This floor section closes a food robot's chamber from below, drains it, and must come off for cleaning. It hangs under two sills, each 60 mm wide, whose inner faces are 1,174 mm apart. The sills' undersides have M8 threads at the corners of a rectangle, 380 mm along the sills and 1,234 mm across. Sections follow each other every 448 mm. Robot fingers come down to 340 mm above the sills' undersides, and ISO 13857 asks 120 mm behind slots up to 20 mm wide. The section carries only its own weight, scraps and the force of a hose. Yearly need: 120.

A span of nearly 1.2 m in thin sheet needs edges that stand up. I laser cut 2 mm stainless 304 and bend a 40 mm flange up along both long sides, so the stiffness costs two bends and no welding. The flanges are 1,166 mm long and fit between the sills with 4 mm at each end.

Beyond them the flat sheet runs on under the sills, to 1,264 mm overall, with four 9 mm holes for M8 bolts from below. The section is 444 mm wide, so 4 mm stays between neighbours.

There are 66 slots of 190 × 20 mm in two columns, with 15 mm webs. Twenty is the widest slot for the 120 mm rule. The web down the middle ties the cross webs together, which would otherwise be twice as long.

CAD program (CadQuery, mm):

```python
"""Grille. It lies on z = 0; its two flanges stand up between the sills, and its ends reach under them."""

import cadquery as cq

CELL_Y = 650
SKIN = 3
IN_Y = CELL_Y - SKIN
FRAME_W = 60
SILL_Y = IN_Y - FRAME_W / 2
GRILLE_L = 444
GRILLE_GAP = 4
GRILLE_T = 2
GRILLE_LIP = 40
GRILLE_BOLT = 190
GRILLE_SLOT = 190
GRILLE_SLOT_W = 20
GRILLE_WEB = 15
CLEAR = {3: 3.4, 4: 4.5, 5: 5.5, 6: 6.6, 8: 9, 10: 11, 12: 13.5}

GRILLE_HOLES = [(s * GRILLE_BOLT, t * SILL_Y) for s in (-1, 1) for t in (-1, 1)]

between = SILL_Y - FRAME_W / 2 - GRILLE_GAP
pitch = GRILLE_SLOT_W + GRILLE_WEB
last = int((between - GRILLE_SLOT_W) // pitch)

# The bent sheet, with an inside radius of GRILLE_T
inside = (
    cq.Workplane("XY", origin=(0, 0, GRILLE_T))
    .box(GRILLE_L - 2 * GRILLE_T, 2 * between, GRILLE_LIP - GRILLE_T, centered=(True, True, False))
    .edges("|Y and <Z")
    .fillet(GRILLE_T)
)
channel = (
    cq.Workplane("XY")
    .box(GRILLE_L, 2 * between, GRILLE_LIP, centered=(True, True, False))
    .edges("|Y and <Z")
    .fillet(2 * GRILLE_T)
    .cut(inside)
)

# The flat piece that reaches under the sills, with its bolt holes
plate = (
    cq.Workplane("XY")
    .box(GRILLE_L - 16, 2 * SILL_Y + 30, GRILLE_T, centered=(True, True, False))
    .edges("|Z")
    .fillet(8)
)
holes = cq.Workplane("XY").pushPoints(GRILLE_HOLES).circle(CLEAR[8] / 2).extrude(GRILLE_T)

slots = (
    cq.Workplane("XY")
    .rarray(GRILLE_SLOT + GRILLE_WEB, pitch, 2, 2 * last + 1)
    .slot2D(GRILLE_SLOT, GRILLE_SLOT_W)
    .extrude(GRILLE_T)
)

result = channel.union(plate).cut(holes).cut(slots)
```
